Between each rotor boom and the outer wing joint there is a short gap in the drone's wing, 55.5 mm wide. This panel fills its upper side and its trailing edge; a separate skin closes the underside, up to the chord line, from the nose to 262 mm aft.

From the leading edge, with heights from the chord line:

- the wing is 342 mm long and 44 mm thick, the same at both ends of the gap;
- two carbon tubes, 14 and 12 mm across, cross the gap at 72 and 207 mm, on the chord line;
- the boom is 25 mm square, with its top 8.5 mm above the chord line, and nothing covers it there;
- a rubber grommet on the boom, 46 x 14 mm, is centred at 139 mm, just below the chord line, and a 2.4 mm lead runs from it to the joint's connector, whose middle is 7 mm above the chord line.

The tubes carry the wing. The panel sees only its own air load, about 5 N at 2 g. Every aircraft has one on each side: 1,000 a year. Weight matters.

With 5 N to carry and tubes to lean on, this piece only has to hold its shape and weigh little. Moulded bead foam does both, and at 1,000 a year it earns its mould.

The wing is the same at both ends of the gap, so I keep the panel symmetrical about its middle. One shape then serves left and right.

- **Hollows.** Three bays lie ahead of, between and behind the tubes, under a skin of about 5.5 mm, which thins to 4.5 mm near the nose and grows to 6 mm at the rear. End walls of 7 mm remain as glue faces for the boom and the joint's rib.
- **Tubes.** Half-round seats for bores of 14.1 and 12.1 mm lie on the parting with the lower skin, so the panel drops onto the tubes from above.
- **Lead.** A passage 60 mm wide and 7.5 mm high above the chord line runs from end to end, and clears the grommet by 1 mm. Its roof lies 1 mm below the boom's top, and a bead of glue along the boom's top edge closes the joint. A roof at 12 mm would pass the boom's top by 3.5 mm, and leave a slit 60 mm long there that lets rain in to the lead and the joint's connector. The lead's top is 8.2 mm above the chord line where it meets the connector, 0.7 mm too high for this roof. I therefore ask the wiring's designer to run the lead 1 mm lower through the panel's end wall, which leaves 0.3 mm above it; the passage has room below it.
- **Trailing edge.** Behind 262 mm the panel has its full depth, so no glue line runs through the thin edge.

CAD program (build123d, mm):

```python
"""Spacer panel. x runs aft, with the leading edge at x = -62; y = 0 is the panel's middle; z is up, with the chord line at z = 430."""

import functools
import math
from build123d import *

ADD, CUT, KEEP = Mode.ADD, Mode.SUBTRACT, Mode.INTERSECT
FAR = 1200
PLAY = 0.1
WING_LE, WING_TE, WING_Z, WING_T = -62, 280, 430, 44
CAMBER, BLUNT = 0.19, 3  # camber as a share of the thickness; thickness of every trailing edge
SPACER_Y = 373
WING_SKIN, LOWER_SKIN_END = 5.5, 200
SPARS = [(10, 12, 550), (145, 10, 450)]  # x, diameter, length
TUBE_WALL = 1
INNER_BAYS = [(-40, -4), (24, 132), (158, 192)]
ROOT_RIB_END = 218
PLUG_X = 77
WIRE_WAY = (60, 422, 437.5)  # width, floor and roof of the lead's passage; the roof stays 1 mm below the boom's top, to keep rain out
BOOM = 25
BOOM_Y = 305


def brick(x0, x1, y0, y1, z0, z1, mode=ADD):
    """A block between these faces, in the part that is being built."""
    corner = (min(x0, x1), min(y0, y1), min(z0, z1))
    add(Solid.make_box(abs(x1 - x0), abs(y1 - y0), abs(z1 - z0), Plane(corner)), mode=mode)


def peg(d, a, b, mode=ADD):
    """A cylinder from a to b, in the part that is being built."""
    way = Vector(b) - Vector(a)
    add(Solid.make_cylinder(d / 2, way.length, Plane(a, z_dir=way)), mode=mode)


def foil(nose, tail, up, thick, camber=0.0, share=1.0, inset=0.0, edge=BLUNT):
    """A four-digit aerofoil with a blunt trailing edge; share cuts it short, inset moves its outline inward."""
    nose, chord, up = Vector(nose), Vector(tail) - Vector(nose), Vector(up)

    def spot(u):
        s = share * (1 - math.cos(u * math.pi / 2))
        half = 5 * thick * (0.2969 * math.sqrt(s) - 0.126 * s - 0.3516 * s ** 2 + 0.2843 * s ** 3 - 0.1036 * s ** 4) + edge / 2 * s
        mean = camber * (1 - ((s - 0.4) / (0.4 if s < 0.4 else 0.6)) ** 2)
        return complex(s * chord.length, mean + math.copysign(half, u))

    points = []
    for k in range(-10, 11):
        way = spot(k / 10 + 0.001) - spot(k / 10 - 0.001) if abs(k) < 10 else k
        p = spot(k / 10) - 1j * inset * way / abs(way) - inset * (abs(k) == 10)
        points.append(nose + chord.normalized() * p.real + up * p.imag)
    return Wire([Edge.make_spline(points, parameters=list(range(21))), Edge.make_line(points[-1], points[0])])


def wing_loft(rows, camber=CAMBER):
    return Solid.make_loft([foil((le, y, z), (te, y, z), (0, 0, 1), t, camber * t) for y, le, te, z, t in rows])


def wing_room(rows):
    """What lies inside the skins of a wing panel."""
    return Solid.make_loft([foil((le + WING_SKIN, y, z), (te - 30, y, z), (0, 0, 1), t - 2 * WING_SKIN, CAMBER * t) for y, le, te, z, t in rows])


def plain_rows(y0, y1):
    return [(y, WING_LE, WING_TE, WING_Z, WING_T) for y in (y0, y1)]


SPACER_START = BOOM_Y + BOOM / 2
SPACER_MID = (SPACER_START + SPACER_Y) / 2


def bays(plans):
    with BuildPart() as part:
        with BuildSketch(Plane.XY.offset(WING_Z - 60)):
            for x0, x1, y0, y1 in plans:
                with Locations(((x0 + x1) / 2, (y0 + y1) / 2)):
                    RectangleRounded(x1 - x0, y1 - y0, 6)
        extrude(amount=120)
    return part.part


def centre_panel(half, tail=0.0, pad=None):
    """A parallel panel from y = -half to half, before it is split into its two skins; tail, which is 0 here, would lengthen it toward -y behind x = ROOT_RIB_END."""
    with BuildPart() as room:
        add(wing_room(plain_rows(-half, half)))
        add(bays([(x0, x1, 7 - half, half - 7) for x0, x1 in INNER_BAYS]), mode=KEEP)
        if pad:
            add(pad, mode=CUT)
    with BuildPart() as panel:
        add(wing_loft(plain_rows(-half - tail, half)))
        brick(-FAR, ROOT_RIB_END + 0.2, -FAR, -half, 0, FAR, CUT)
        add(room.part, mode=CUT)
        for x, d, _ in SPARS:
            peg(d + 2 * TUBE_WALL + PLAY, (x, -half, WING_Z), (x, half, WING_Z), CUT)
        brick(PLUG_X - WIRE_WAY[0] / 2, PLUG_X + WIRE_WAY[0] / 2, -half, half, *WIRE_WAY[1:], CUT)
    return panel.part


@functools.cache
def spacer_panel():
    return centre_panel(SPACER_Y - SPACER_MID)


panel = spacer_panel()
mode = CUT

with BuildPart() as part:
    add(panel)
    brick(-FAR, LOWER_SKIN_END, -FAR, FAR, 0, WING_Z, mode)

result = part.part
```
